This is the floor and sides of a sweeper's litter hopper. Datum: the middle of the floor's underside at the front edge.

- Meet a front wall at 0 and a lid 330 above the floor's underside.
- End 1,140 back in plain edges that press into a door's foam seal. The seal's middle line is 597.5 wide.
- Rest on three cross beams, 40 wide, centred 20, 730 and 980 back.
- Carry 90 kg of wet litter, three times that over bumps.
- Let everything slide out to the rear when tipped by 46°.
- Stay airtight under suction, and resist grit, leaf juice and salt.
- Keep the weight down, since the tipping drive lifts it.
- Make 150 a year.

Wet litter and salt rule out bare steel, and a scratched coating wouldn't last inside a hopper. I fold the trough from one sheet of 5052 aluminium, 2.5 mm thick. It has two bends and no seam along the floor, so the long corners can't leak or catch litter.

It measures 600 over its sides, 330 high and 1,140 long. The rear edges then meet the seal's middle line, and there is no lip to hold litter back.

The largest floor panel lies between the first two beams, about 600 × 670. The 90 kg spread over the floor press with 1.3 kPa. As a flat plate that gives about 26 MPa, or 78 over a bump, well below the alloy's yield of some 190. The inside bend radius is 3 mm.

The part in build123d (millimetres):

```python
"""Hopper trough, drawn in the sweeper's coordinates: y runs rearward, z up. The brief's datum lies at (0, 120, 780)."""

from build123d import *

DECK_Z = 780
HOPPER_HALF = 300
HOPPER_Y = (120, 1260)
HOPPER_TOP = 1110
HOPPER_T = 2.5
Z = Vector(0, 0, 1)


def outline(points, plane=Plane.XY):
    """A polygon; a third number rounds that corner."""
    with BuildSketch(plane) as sketch:
        with BuildLine():
            Polyline(*(p[:2] for p in points), close=True)
        make_face()
        for u, v, radius in (p for p in points if len(p) > 2):
            fillet(sketch.vertices().sort_by_distance((u, v, 0))[0], radius)
    face = sketch.sketch.face()
    return Sketch([face if face.normal_at().dot(plane.z_dir) > 0 else -face])


def folded(points, t, plane=Plane.XY):
    """The section of a bent sheet: points run along one face, the metal lies to their left. A third number is the inner radius, else t."""
    ways = [(Vector(b[:2]) - Vector(a[:2])).normalized() for a, b in zip(points, points[1:])]
    near, far = [], []
    for p, a, b in zip(points, [ways[0], *ways], [*ways, ways[-1]]):
        q, turn = Vector(p[:2]) + Z.cross(a + b) * (t / (1 + a.dot(b))), a.cross(b).Z
        inner = p[2] if len(p) > 2 else t
        near.append((*p[:2], inner + t * (turn > 0)) if abs(turn) > 1e-6 else p[:2])
        far.append((q.X, q.Y, inner + t * (turn < 0)) if abs(turn) > 1e-6 else (q.X, q.Y))
    return outline(near + far[::-1], plane)


with BuildPart() as trough:
    extrude(folded([(-HOPPER_HALF, HOPPER_TOP), (-HOPPER_HALF, DECK_Z, 3), (HOPPER_HALF, DECK_Z, 3), (HOPPER_HALF, HOPPER_TOP)], HOPPER_T, Plane.XZ.offset(-HOPPER_Y[1])), HOPPER_Y[1] - HOPPER_Y[0])

result = trough.part
```
